All supplies enter a robot's cast base through one removable plate at the rear. Datum: the plate's centre, x across, y up.

- The base's opening is 206 × 112 mm. Eight M6 threads surround it at x = 0 and ±116, y = 0 and ±68, without the centre. A foam gasket lies between.
- Two bulkhead connectors, each with a 113 × 43 mm flange, an 86 × 35 mm cutout and four M4 screws on 103 × 32 mm. Heavy plugs are pulled off them by hand.
- An air union with M16 thread and a 22 mm sealing washer, and an M6 earth screw.
- A battery board, 76 × 64 mm, hangs behind on four clinched standoffs for 4.2 mm holes, 66 × 54 mm apart.
- Its cell, in a holder about 52 mm long, is changed from outside through a 76 × 72 mm hatch with two M4 screws 56 mm apart.
- IP54; 300 a year.

Everything has to fit inside 206 × 112 mm, so I divide the plate: connectors on the left, battery and small fittings on the right. The connectors lie one above the other at x = −42, y = ±28, with 13 mm between their flanges. The hatch's opening, 56 × 36 mm, is centred at (60, 6) in front of the cell. Union and earth screw sit below it at y = −43, where the union's washer just clears the hatch.

The plate is 256 × 160 mm of S235, 4 mm thick. That is stiff enough for the plugs' pull and gives the M4 screws 5.7 turns of thread, so no nuts are needed behind. The standoffs choose the steel: they are of steel too, and clinch reliably only in sheet of up to about 150 HB. S235 has about that at most. S355, at 470 to 630 MPa, has about 140 to 185 HB, and is no stiffer. Outline, openings and larger holes are laser cut. The M4 holes are drilled and tapped, and the standoffs' holes drilled to size, because clinching needs a true hole. Tumbling takes off the burrs before powder coating. For the coating, the ten M4 threads and the standoffs' four holes are plugged, and a spot of 14 mm round the earth screw's hole is masked on the inside, where the plate gets its earth.

The model, in CadQuery:

```python
"""Connector plate."""

import cadquery as cq


class Sizes:
    """The named sizes of one piece or unit."""


CLEARANCE = {3: 3.4, 4: 4.5, 5: 5.5, 6: 6.6, 8: 9, 10: 11, 12: 13.5, 16: 17.5}


def plus(a, b):
    return tuple(p + q for p, q in zip(a, b))


class BOX(Sizes):
    plate = (256, 160)
    sheet = 4
    screw = 6
    screw_at = [(u, v) for u in (-116, 0, 116) for v in (-68, 0, 68) if u or v]


class HAN(Sizes):  # bulkhead housing, size 16 B, with a frame for four modules
    at = [(-42, 28), (-42, -28)]
    cutout = (86, 35)
    holes = (103, 32)
    screw = 4


class AIR(Sizes):
    at = (45, -43)
    hole_d = 16.5


class EARTH(Sizes):
    at = (82, -43)
    size = 6


class HATCH(Sizes):  # in front of the cell
    at = (60, 6)
    opening = (56, 36)
    screw_at = [(0, -28), (0, 28)]


class BOARD(Sizes):
    at = (60, 16)
    hole_at = [(x, y) for x in (-33, 33) for y in (-27, 27)]


def centred(size, at=(0, 0), r=5):
    """A piece of the sheet's thickness with round corners, centred at a point."""
    return cq.Workplane("XY").center(*at).rect(*size).extrude(BOX.sheet).edges("|Z").fillet(r)


HAN.hole_at = [(u * HAN.holes[0] / 2, v * HAN.holes[1] / 2) for u in (-1, 1) for v in (-1, 1)]
HAN.screw_at = [plus(at, hole) for at in HAN.at for hole in HAN.hole_at]
BOARD.stand_at = [plus(BOARD.at, at) for at in BOARD.hole_at]
HATCH.hole_at = [plus(HATCH.at, at) for at in HATCH.screw_at]
STANDOFF_D = 4.2  # clinched, so the sheet is S235, of about 150 HB at most


def connector_plate_blank():
    blank = centred(BOX.plate, r=8)
    for at in HAN.at:
        blank = blank.cut(centred(HAN.cutout, at, 2))
    blank = blank.cut(centred(HATCH.opening, HATCH.at, 10))
    return (
        blank.faces(">Z").workplane(origin=(0, 0, 0))
        .pushPoints(BOX.screw_at).hole(CLEARANCE[BOX.screw])
        .pushPoints([AIR.at]).hole(AIR.hole_d)
        .pushPoints([EARTH.at]).hole(CLEARANCE[EARTH.size])
    )


plate = (
    connector_plate_blank()
    .faces(">Z").workplane(origin=(0, 0, 0))
    .pushPoints(HAN.screw_at + HATCH.hole_at).hole(HAN.screw)
    .pushPoints(BOARD.stand_at).hole(STANDOFF_D)
)

result = plate
```
